The user's vacuum line is clamped to this part, which also gives a non-return valve its seat.

Sizes are from the top face of the housing into which it fits.

- Above: a DN 25 KF port to ISO 2861, with rim 40 × 3 mm, back at 15°, recess 26.2 × 2.5 mm and tube at most 28 mm. The clamp reaches 6 mm below the port's face and needs free space under it.
- Housing: 46 mm boss with a through thread M33 × 1.5, 11.5 mm long. Its mouth has a recess 39 mm wide and 1.9 mm deep for an O-ring 33 × 2.5.
- Below: a flat rubber-faced disc, 28 mm across, closes upwards at 13 mm depth. When shut it bears 1 bar from below.
- Full vacuum inside, so no paint or zinc.
- It must be tightened with a common spanner.
- Yearly need: 3,000.

Every surface except the spanner flats is round, so the flange is turned from 6061-T6 bar and left bare for the vacuum. The flats, 41 mm across, are milled on a 46 mm collar that matches the boss.

The collar closes the O-ring's recess. A 2.5 mm cord in 1.9 mm depth is squeezed by 24%. A relief under the collar lets the thread run out, so the collar seats flat.

The spigot is 13 mm long and stands 1.5 mm out of the thread's lower end, where the disc can reach it. It ends in a land only 1 mm wide round the 24 mm bore. With 1 bar below, about 53 N presses on 79 mm², or 0.7 MPa, which is enough to bed soft rubber.

The port's face stands 22 mm above the housing, so the clamp clears the collar by about 13 mm.

CAD program (CadQuery, mm):

```python
"""Inlet flange."""

from math import radians, tan
import cadquery as cq

KF_D = 40
KF_RIM = 3
KF_RECESS = 26.2
KF_DEEP = 2.5
KF_TUBE = 28
KF_BORE = 24
NIPPLE_THREAD = (33, 1.5)
NIPPLE_L = 13
NIPPLE_LAND = 1
NIPPLE_LEAD = 1.5
INLET_NIPPLE = (46, 3, 22, 41, 3)


def slope(angle):
    return tan(radians(angle))


def turned(*profile):
    """A solid of revolution about z through the points (r, z)."""
    return cq.Workplane("XZ").polyline(profile).close().revolve(360, (0, 0), (0, 1))


KF_BACK = KF_RIM + (KF_D - KF_TUBE) / 2 * slope(15)


def nipple(collar, high, top, flats, flat_high):
    """A DN 25 KF flange on a threaded spigot, which ends in a narrow valve seat; its collar seats at z = 0."""
    r = NIPPLE_THREAD[0] / 2
    flange = turned(
        (KF_BORE / 2, -NIPPLE_L),
        (KF_BORE / 2 + NIPPLE_LAND, -NIPPLE_L),
        (r, NIPPLE_LEAD - NIPPLE_L),
        (r, -3),
        (r - 1.1, -3),
        (r - 1.1, 0),
        (collar / 2, 0),
        (collar / 2, high - 0.5),
        (collar / 2 - 0.5, high),
        (KF_TUBE / 2, high),
        (KF_TUBE / 2, top - KF_BACK),
        (KF_D / 2, top - KF_RIM),
        (KF_D / 2, top),
        (KF_RECESS / 2, top),
        (KF_RECESS / 2, top - KF_DEEP),
        (KF_BORE / 2, top - KF_DEEP),
    )
    beyond_flats = (
        cq.Workplane("XY", origin=(0, 0, high - flat_high))
        .pushPoints([(0, flats / 2 + 5), (0, -flats / 2 - 5)])
        .rect(60, 10)
        .extrude(flat_high)
    )
    return flange.cut(beyond_flats)


result = nipple(*INLET_NIPPLE)
```
